Design the fixed ring gear for a 9:1 planetary stage; 1,000 a year. Depths start at the housing wall it sits on.

The sun has 12 teeth. Three planets have 42 teeth, module 0.7, 25 degrees, profile shift -0.5; they orbit at 18.9 mm radius, 1.6 to 14.6 mm deep. The housing offers a pilot 68.77 mm in diameter and 1 mm high, twelve M2.5 x 8 screws on 79 mm that reach 2.5 mm past the wall, and a 3 mm dowel on the same circle, midway between two screws and 1.9 mm proud. A cover with an M70 x 0.75 external thread, 3.6 mm long, screws into the rear end and stops on it at 20.5 mm.

A magnet rotor spins round the gear, with a bore of 74.4 mm, from 3 mm depth on. Peak reaction is 107 N m. The teeth run in grease.

The tooth count follows from the other gears: 12 + 2 x 42 = 96. At peak each planet pushes with 107 / (3 x 0.0336) = 1.06 kN.

The body can be no more than 73.6 mm across to clear the rotor by 0.4 mm, which leaves 2.7 mm behind the tooth roots. A wall that thin would distort in a quench. So the ring is turned from 42CrMo4 bought at 32 HRC, and the teeth are broached last. The pilot bore in front and the thread behind are both wider than the tooth roots, so the broach passes straight through.

A flange 84.4 mm across and 2.5 mm thick takes the screws and stays 0.5 mm clear of the rotor. Its dowel hole is 3 mm for the first 2 mm and 2.6 mm beyond. That step shuts the dowel in, so the magnets cannot draw it out.

The model, in CadQuery:

```python
"""Ring gear. Cut from steel that is bought hardened and tempered to 32 HRC, so that no quench follows the broach.

Drawn about Z, which points to the rear; the housing wall, where depths start, is at z = 12.
"""

import math
import cadquery as cq

EDGE = 0.3
FINE_PITCH = 0.75
FINE_RUN_OUT = 1.2
WALL_Z = 12
RING_PILOT_R = 34.4
RETAINER_SCREWS = 12
RETAINER_ANGLE = 13
SMALL_SCREW = 2.5
SMALL_DOWEL = 3
MODULE, PRESSURE_ANGLE, SHIFT, BACKLASH = 0.7, 25, 0.5, 0.02
RING_TEETH = 96
RING_TIP, RING_ROOT = 32.7, MODULE * (RING_TEETH / 2 - SHIFT + 1.25)
PLANET_Z, PLANET_W = 13.6, 13
TEETH_Z = (PLANET_Z - 0.4, PLANET_Z + PLANET_W + 0.4)
RING_R, RING_END, RING_FLANGE_R, RING_FLANGE_Z, RING_FILLET = 36.8, 32.5, 42.2, 14.5, 0.5
RING_SCREW_R = 39.5
RING_DOWEL_SEAT = 2
RING_DOWEL_DRILL = 2.6
GEAR_COVER_THREAD_R = 35


def polar(radius, angle):
    return radius * math.cos(math.radians(angle)), radius * math.sin(math.radians(angle))


def spread(count, start=0):
    return [start + 360 * k / count for k in range(count)]


def flank_points(teeth, shift, thinning, inner, outer):
    """One involute flank from radius inner to outer, as (radius, half angle of the tooth)."""
    pressure, pitch_r = math.radians(PRESSURE_ANGLE), MODULE * teeth / 2
    base = pitch_r * math.cos(pressure)
    thickness = MODULE * (math.pi / 2 + 2 * shift * math.tan(pressure)) - thinning
    radii = [inner + (outer - inner) * f for f in (0, 0.15, 0.4, 0.7, 1)]
    involute = lambda angle: math.tan(angle) - angle
    return [(r, math.degrees(thickness / 2 / pitch_r + involute(pressure) - involute(math.acos(base / r)))) for r in radii]


def gear_outline(workplane, teeth, shift, thinning, inner, outer):
    """Involute teeth, the first on +X."""
    flank = flank_points(teeth, shift, thinning, inner, outer)
    root_half = flank[0][1]
    outline = workplane.moveTo(*polar(inner, -root_half))
    for angle in spread(teeth):
        rising, falling = ([polar(r, angle + side * half) for r, half in flank] for side in (-1, 1))
        outline = (
            outline.spline(rising[1:], includeCurrent=True)
            .threePointArc(polar(outer, angle), falling[-1])
            .spline(falling[-2::-1], includeCurrent=True)
            .threePointArc(polar(inner, angle + 180 / teeth), polar(inner, angle + 360 / teeth - root_half))
        )
    return outline.close()


RING_FORM = (RING_TEETH, -SHIFT, -BACKLASH, RING_TIP, RING_ROOT)
RING_HOLES = [polar(RING_SCREW_R, a) for a in spread(RETAINER_SCREWS, RETAINER_ANGLE + 180 / RETAINER_SCREWS)]
RING_DOWEL = polar(RING_SCREW_R, RETAINER_ANGLE)
RING_CORE_R = GEAR_COVER_THREAD_R - 0.54 * FINE_PITCH

ring = (
    cq.Workplane("XZ")
    .moveTo(RING_PILOT_R + EDGE, WALL_Z)
    .lineTo(RING_FLANGE_R - EDGE, WALL_Z)
    .lineTo(RING_FLANGE_R, WALL_Z + EDGE)
    .lineTo(RING_FLANGE_R, RING_FLANGE_Z - EDGE)
    .lineTo(RING_FLANGE_R - EDGE, RING_FLANGE_Z)
    .lineTo(RING_R + RING_FILLET, RING_FLANGE_Z)
    .tangentArcPoint((-RING_FILLET, RING_FILLET))
    .lineTo(RING_R, RING_END - EDGE)
    .lineTo(RING_R - EDGE, RING_END)
    .lineTo(GEAR_COVER_THREAD_R, RING_END)
    .lineTo(GEAR_COVER_THREAD_R, TEETH_Z[1] + FINE_RUN_OUT)
    .lineTo(RING_CORE_R, TEETH_Z[1] + FINE_RUN_OUT)
    .lineTo(RING_CORE_R, TEETH_Z[1])
    .lineTo(RING_TIP + EDGE, TEETH_Z[1])
    .lineTo(RING_TIP, TEETH_Z[1] - EDGE)
    .lineTo(RING_TIP, TEETH_Z[0])
    .lineTo(RING_PILOT_R, TEETH_Z[0])
    .lineTo(RING_PILOT_R, WALL_Z + EDGE)
    .close()
    .revolve(360, (0, 0, 0), (0, 1, 0))
)

broach = gear_outline(cq.Workplane("XY", origin=(0, 0, TEETH_Z[0])), *RING_FORM).extrude(TEETH_Z[1] - TEETH_Z[0])
ring = ring.cut(broach)

ring = (
    ring.copyWorkplane(cq.Workplane("XY", origin=(0, 0, RING_FLANGE_Z)))
    .pushPoints(RING_HOLES)
    .hole(SMALL_SCREW)
)

dowel_face = cq.Plane(origin=(*RING_DOWEL, WALL_Z), xDir=(1, 0, 0), normal=(0, 0, -1))
ring = (
    ring.copyWorkplane(cq.Workplane(dowel_face))
    .pushPoints([(0, 0)])
    .hole(RING_DOWEL_DRILL)
    .pushPoints([(0, 0)])
    .cskHole(SMALL_DOWEL, SMALL_DOWEL + 2 * EDGE, 90, depth=RING_DOWEL_SEAT)
)

result = ring
```
